Each day the operator of a tamping rammer opens the air filter by hand, in gloves, by undoing one fastener that holds both hood and filter lid. An M8 stud stands 12.5 mm above the hood's flat top, with a 0.5 mm spring washer on it, in a recess 66 mm wide whose front wall is 54 mm from the stud and whose rear is open. The fastener must bear 3 Nm of hand torque, rain, dust and steady shaking; 3,000 a year.

For gloves I want the largest grip the recess allows with finger room: 50 mm across leaves 8 mm at each side, too little for a gloved finger, so the hand takes the knob at front and rear, with 29 mm free in front and the open end behind. It is 22 mm high, with twelve flutes that widen upward.

The material is PA6 with 30% glass, injection moulded. A solid knob would sink and cool slowly, so it is cored from below to a 3 mm top, a fluted rim and a 19 mm hub.

Plastic threads would wear with daily use. The hub therefore has a 9.6 mm hole, 13 mm deep, for an M8 insert 12 mm long, melted in after moulding. Above it a narrower cored hole runs on to 19 mm. Usual M8 inserts of this kind ask for about 9.6 mm: in a 9 mm hole, 0.6 mm too tight, the insert would not start straight and would overload the hub. They also ask for about 4.5 mm of plastic round the hole. A 16 mm hub would leave 3.2 mm; 19 mm leaves 4.7 mm, at the price of slower cooling and perhaps a slight sink in the top. Hole and wall must be checked against the sizes that the chosen insert's maker gives before the mould is cut.

The top is closed, which keeps rain off the thread.

The part in CadQuery (millimetres):

```python
"""Knob."""

import math
import cadquery as cq

DRAFT = 1
WALL = 3
KNOB_D = 50
KNOB_H = 22
FLUTES = 12


def turned(profile):
    """Corners (radius, z) revolved about z."""
    return cq.Workplane("XZ").polyline(profile).close().revolve(360, (0, 0, 0), (0, 1, 0))


def pin(d, start, end, draft=0):
    return turned([(0, start), (d / 2, start), (d / 2 - abs(end - start) * math.tan(math.radians(draft)), end), (0, end)])


def drilled(d, depth):
    """A blind hole from z = 0 upward, with the drill's point."""
    return turned([(0, -3), (d / 2, -3), (d / 2, depth), (0, depth + 0.3 * d)])


def fluted(d, height):
    grip = turned([(0, 0), (d / 2, 0), (d / 2 - 0.8, height), (0, height)]).edges(">Z").fillet(3)
    flute = pin(8, 0, height, -3).val()
    flutes = (
        cq.Workplane("XY")
        .polarArray(d / 2 + 2.2, 0, 360, FLUTES)
        .eachpoint(lambda loc: flute.moved(loc))
    )
    return grip.cut(flutes)


knob = (
    fluted(KNOB_D, KNOB_H)
    .cut(turned([(9.5, 0), (KNOB_D / 2 - 4, 0), (KNOB_D / 2 - 5.2, KNOB_H - WALL), (9.9, KNOB_H - WALL)]))
    .cut(pin(8.4, 0, KNOB_H - WALL, DRAFT))
    .cut(drilled(9.6, 13))  # takes the M8 insert
)

result = knob
```
